This is the left of two leaves that close a robot's luggage bay, 500 a year, at 10 to 35 °C. With z from the floor, y to the rear and the centre seam at x = 0, its outside continues the body, |x/a|^3.6 + |y/b|^3.6 = 1, where a and b are 222 and 267 mm at z = 234, 212.5 and 262 at 654, and 203 and 259 at 908; the next covers begin at y = -177.5, with a 44 mm upper corner, and at z = 911. A steel upper arm has its front face at y = -233, with screw holes at x = -14 and -76, z = 892, and a lower arm, top at z = 245, has 5 mm slotted spring pins, 6 high, at x = -28 and -100, y = -227; their free ends can spring open to 5.6 mm. The seam edge carries a soft strip 10 wide and 2.5 thick, and someone may tug the foot with 50 N.

A double-curved, visible leaf at 500 a year is a job for injection moulding: ABS, 3 mm thick, painted, with 0.75° of draft toward the front.

A flat-edged shell this tall would flex, so its seam edge, top and foot turn in to a rim 13 mm deep, which also gives the 10 mm strip its seat. The outer edge stays plain; there the leaf curves back some 80 mm, which stiffens it. Three level ribs stiffen the middle; they are 2 mm thick at the wall, thinner than it, to limit sink marks outside. The screw bosses, with walls of 3 mm at the root, and the foot's tabs, 2.9 mm there, are as thick as the wall and would show outside. So a groove 2 mm wide and 1 mm deep runs round each of these roots, and the bosses' holes go as deep into the wall. The largest ball that fits in a root is then (2² + 1.5²) / 2 = 3.1 mm across instead of (3² + 1.5²) / 3 = 3.8 mm, and smaller than the ribs' (3² + 1²) / 3 = 3.3 mm.

The arms are pinned to a stainless steel shaft, which grows less than a plastic leaf: (80 - 17) × 10⁻⁶ × 645 mm × 25 °C = 1.0 mm. So the leaf is fixed only at the top, by two bosses for 4.2 mm thread-forming screws. At the foot two tabs, 2 mm thick at their ends, drop over the pins and lie at least 1.4 mm above the arm. There they take the tug and leave room to grow. The tab holes are drilled after moulding. They are 5.8 mm, which leaves the pins' sprung ends at least 0.2 mm of play; holes of 5.3 mm would suit solid 5 mm pins, but are up to 0.3 mm too small for these, and the leaf would jam on them.

CAD program (CadQuery, mm):

```python
"""Left door."""

import math
import cadquery as cq

PLAN_POWER = 3.6  # the body is a superellipse in plan
WALL = 3  # the leaf's wall
THIN = 2.5  # the leaf's rim
DRAFT = 0.75
COVE = WALL / 2  # radius in the mouldings' inside corners
BODY_ROWS = [(234, 222, 267), (654, 212.5, 262), (1074, 196, 257)]  # height, half width, half depth
BODY_FOOT = BODY_ROWS[0][0]
LUG_DRAFT = 0.6
DOOR_TOP = 908
DOOR_EDGE = 181.5
DOOR_CORNER = 40
DOOR_SPLIT = 3
DOOR_RIM, DOOR_RIBS = 13, (400, 570, 740)
DOOR_ARM_Z, DOOR_ARM_T = (235, 887), 10
DOOR_FOOT_Y, DOOR_FOOT_W, DOOR_BOSS_X = -233, 12, (14, 76)
LEAF_PIN_X, LEAF_PIN, LEAF_TAB, LEAF_FLOAT = (28, 100), (5, 16), (16, 2), 1.5  # a leaf's foot slides on upright pins as it grows
PILOT = {2.9: 2.4, 3.5: 2.9, 4.2: 3.5}  # thread-forming screws in plastic
FRONT = (0, -1, 0)


def sin(angle):
    return math.sin(math.radians(angle))


def cos(angle):
    return math.cos(math.radians(angle))


def tan(angle):
    return math.tan(math.radians(angle))


def oval_points(half_x, half_y, inset, power, angles):
    """Points of a superellipse, moved inward along its normals."""
    points = []
    for angle in angles:
        r = (abs(cos(angle)) ** power + abs(sin(angle)) ** power) ** (-1 / power)
        u, v = r * cos(angle), r * sin(angle)
        normal = cq.Vector(
            math.copysign(abs(u) ** (power - 1), u) / half_x,
            math.copysign(abs(v) ** (power - 1), v) / half_y,
            0,
        ).normalized()
        points.append((half_x * u - inset * normal.x, half_y * v - inset * normal.y))
    return points


def ring(z, half_x, half_y, inset=0):
    """A closed outline; it starts at the rear."""
    points = oval_points(half_x, half_y, inset, PLAN_POWER, [90 + 7.5 * k for k in range(48)])
    edge = cq.Edge.makeSpline(
        [cq.Vector(x, y, z) for x, y in points], periodic=True, parameters=list(range(49))
    )
    return cq.Wire.assembleEdges([edge])


def rod(at, way, d, length, draft):
    cone = cq.Solid.makeCone(d / 2, d / 2 + length * tan(draft), length, cq.Vector(*at), cq.Vector(*way))
    return cq.Workplane(obj=cone)


def boss(at, way, screw, length):
    """A screw boss, from its mouth to its root."""
    return rod(at, way, 2 * screw, length, DRAFT).cut(rod(at, way, PILOT[screw], length, -0.55))


def body_size(z):
    """Half width and half depth at a height: a parabola through the three rows."""
    weights = [math.prod((z - other[0]) / (row[0] - other[0]) for other in BODY_ROWS if other is not row) for row in BODY_ROWS]
    return tuple(sum(w * row[k] for w, row in zip(weights, BODY_ROWS)) for k in (1, 2))


def body_depth(x, z):
    half_x, half_y = body_size(z)
    return half_y * (1 - (abs(x) / half_x) ** PLAN_POWER) ** (1 / PLAN_POWER)


def body_form(inset):
    return cq.Workplane(obj=cq.Solid.makeLoft([ring(z, *body_size(z), inset) for z in range(170, 1171, 250)]))


def door_frame(inset):
    """The drafted edges of the right leaf."""
    grow = 100 * tan(DRAFT) - inset
    x0, x1 = DOOR_SPLIT - grow, 260
    z0, z1 = BODY_FOOT - grow, DOOR_TOP + grow
    return (
        cq.Workplane("XZ", origin=(0, -150, 0))
        .moveTo((x0 + x1) / 2, (z0 + z1) / 2)
        .rect(x1 - x0, z1 - z0)
        .extrude(150, taper=DRAFT)
    )


def door_pocket(inset):
    y0, y1 = -DOOR_EDGE - DOOR_CORNER - 2, -140
    block = cq.Workplane("XY", origin=(-40, y0, 190)).box(300, y1 - y0, 770, centered=False)
    return door_frame(inset).union(block)


LEAF_PINS, LEAF_TAB_Z = [(x, DOOR_FOOT_Y + DOOR_FOOT_W / 2) for x in LEAF_PIN_X], DOOR_ARM_Z[0] + DOOR_ARM_T + LEAF_FLOAT
LEAF_HOLE = LEAF_PIN[0] + 0.8  # the free end of a slotted pin springs open by up to 0.6
ROOT_GROOVE = 1  # depth of the grooves round the roots of bosses and tabs, which limit sink marks outside


def leaf_tab(x, y):
    """Reaches in from the leaf's wall and lies over the lower arm."""
    grow = 52 * tan(LUG_DRAFT)
    return (
        cq.Workplane("XZ", origin=(x, y + 7, LEAF_TAB_Z + LEAF_TAB[1] / 2))
        .rect(*LEAF_TAB)
        .workplane(offset=52)
        .rect(LEAF_TAB[0] + 2 * grow, LEAF_TAB[1] + 2 * grow)
        .loft(ruled=True)
        .intersect(body_form(WALL / 2))
    )


def root_grooves(z):
    """Grooves 2 mm wide in the wall, round the roots of the bosses at this height and of the tabs."""
    tools = [rod((x, DOOR_FOOT_Y, z), FRONT, 13.7, 45, -DRAFT) for x in DOOR_BOSS_X]
    tools += [
        cq.Workplane("XZ", origin=(x, y, LEAF_TAB_Z + LEAF_TAB[1] / 2))
        .rect(17, 3)
        .offset2D(2 + 35 * tan(DRAFT))
        .extrude(45, taper=DRAFT)
        for x, y in LEAF_PINS
    ]
    form = body_form(WALL - ROOT_GROOVE)
    return [tool.intersect(form) for tool in tools]


def door_room():
    """The rim meets the wall in a radius."""
    return (
        door_pocket(THIN)
        .intersect(body_form(WALL))
        .edges()
        .filter(lambda edge: edge.Center().y < -DOOR_EDGE - DOOR_CORNER - 5 and edge.Length() > 100)
        .fillet(COVE)
    )


def door_moulding():
    """A curved leaf with a turned-in rim, three ribs, two bosses for the upper arm and two tabs for the lower."""
    z = DOOR_ARM_Z[1] + DOOR_ARM_T / 2
    door = (
        cq.Workplane("XY", origin=(-10, -300, BODY_FOOT - 10))
        .box(260, 300 - DOOR_EDGE, DOOR_TOP + 1 - (BODY_FOOT - 10), centered=False)
        .edges(">Y and >Z")
        .fillet(DOOR_CORNER)
        .intersect(door_frame(0))
        .intersect(body_form(0))
    )
    room = door_room()
    for at in DOOR_RIBS:
        rib = (
            cq.Workplane("YZ", origin=(-5, 0, 0))
            .polyline([(-275, at - 1.2), (-235, at - 0.7), (-235, at + 0.7), (-275, at + 1.2)])
            .close()
            .extrude(255)
        )
        room = room.cut(rib)
    door = door.cut(room).cut(body_form(DOOR_RIM))
    for groove in root_grooves(z):  # before the bosses, so that their holes reach as deep
        door = door.cut(groove)
    for x in DOOR_BOSS_X:
        door = door.union(boss((x, DOOR_FOOT_Y, z), FRONT, 4.2, body_depth(x, z) + DOOR_FOOT_Y - 1))
    for at in LEAF_PINS:
        door = door.union(leaf_tab(*at))
    return door


def make_right_door():
    holes = (
        cq.Workplane("XY", origin=(0, 0, LEAF_TAB_Z - 1))
        .pushPoints(LEAF_PINS)
        .circle(LEAF_HOLE / 2)
        .extrude(LEAF_TAB[1] + 2)
    )
    return door_moulding().cut(holes)


def make_left_door():
    return make_right_door().mirror("YZ")


result = make_left_door()
```
